Design the plate that does the cutting on a disc for dressing polyurethane wafer-polishing pads.

Its back is the datum. It rests on a 30 mm steel land in a 100 mm bore, held by elastic adhesive at least 0.2 mm thick round its edge; the bore's lip ends 0.7 mm above the datum. The cutting plane must lie 1.7 to 2.5 mm above the datum, flat within 10 µm.

The pad pushes with 40 N and drags with 24 N. Mean pressure on the cutting points should be 0.5 to 1.5 MPa. Slurry (pH 2 to 11, peroxide) must drain outward, and the rim must not catch the pad's grooves. No hard grain may come loose, and nickel and braze are barred.

Our narrowest grinding wheel is 0.8 mm; special coatings can go outside. In bonding, a weight presses on it, clear of the cutting points. Quantity: 4,000 a year.

Set grains can fall out, so the points are ground from the plate itself and then covered with 10 µm of CVD diamond by an outside coater. Silicon nitride takes that film and is tough for a ceramic. The blank is pressed and sintered, ground, and lapped on top.

Lanes 0.82 mm wide pass the wheel. They leave points 0.08 mm square and 0.09 mm high at 0.9 mm pitch, about 4,600 in all. Coated tops of 0.1 mm square then bear 40 / 46 = 0.87 MPa.

Eight channels, 2.7 mm wide and 0.3 mm deep, drain the face. At three pitches wide, the four along the grid have their edges in mid-lane. The plain 56.7 mm centre takes the bonding weight.

Beyond 92 mm the face and last points fall at 12°, to ride over grooves. The plate is 99.4 mm across, which leaves 0.3 mm for adhesive, and 2 mm thick. A 0.2 mm chamfer protects the back edge.

The model, in build123d:

```python
"""Cutting plate."""

import math
from build123d import *

PLATE_D = 99.4
PLATE_T = 2  # back to tip plane
PLATE_BREAK = 0.2  # edge of its flat back
RING_D = 92  # the tip plane ends here; the last tips sink away with the band, each on its whole foot
BAND_ANGLE = 12  # the outer band slopes away from the pad
CENTRE_D = 56.7  # runs between the tips, so that it leaves no sliver of one to break off
SECTORS = 8
CHANNEL_W = 2.7
CHANNEL_DEPTH = 0.3  # centre and channels, below the tip plane
TIP_PITCH = 0.9
TIP_W, TIP_H = 0.08, 0.09
LANE_STEP = 0.005  # the first lanes lie deeper, so that the crossing wheel clears their floor
FLOOR_Z = PLATE_T - CHANNEL_DEPTH
BAND_SLOPE = math.tan(math.radians(BAND_ANGLE))
EDGE_Z = PLATE_T - (PLATE_D - RING_D) / 2 * BAND_SLOPE
LANE_W = TIP_PITCH - TIP_W
LANES = 2 * math.ceil((RING_D / 2 + TIP_H / BAND_SLOPE) / TIP_PITCH)
LANE_SETS = [(0, PLATE_T - TIP_H - LANE_STEP), (90, PLATE_T - TIP_H)]  # direction and floor
PLATE_EDGE = [(PLATE_D / 2 - PLATE_BREAK, 0), (PLATE_D / 2, PLATE_BREAK), (PLATE_D / 2, EDGE_Z), (RING_D / 2, PLATE_T)]
UPWARD = (Align.CENTER, Align.CENTER, Align.MIN)

with BuildPart() as plate:
    with BuildSketch(Plane.XZ):
        Polygon((0, 0), *PLATE_EDGE, (0, PLATE_T), align=None)
    revolve(axis=Axis.Z)
    # The centre and the slurry channels part the face into sectors
    with BuildSketch(Plane.XY.offset(FLOOR_Z)):
        Circle(CENTRE_D / 2)
        with PolarLocations(RING_D / 2, SECTORS):
            Rectangle(RING_D / 2, CHANNEL_W)
    extrude(amount=CHANNEL_DEPTH, mode=Mode.SUBTRACT)
    # Two crossing sets of lanes leave the tips standing, alike in each quarter; no flare at their feet
    for plane in (Plane.XZ, Plane.YZ):
        split(bisect_by=plane)
    for angle, floor in LANE_SETS:
        with Locations(Location((0, 0, floor), angle)), GridLocations(0, TIP_PITCH, 1, LANES):
            Box(PLATE_D, LANE_W, CHANNEL_DEPTH, align=UPWARD, mode=Mode.SUBTRACT)
    for plane in (Plane.XZ, Plane.YZ):
        mirror(about=plane)

result = plate.part
```
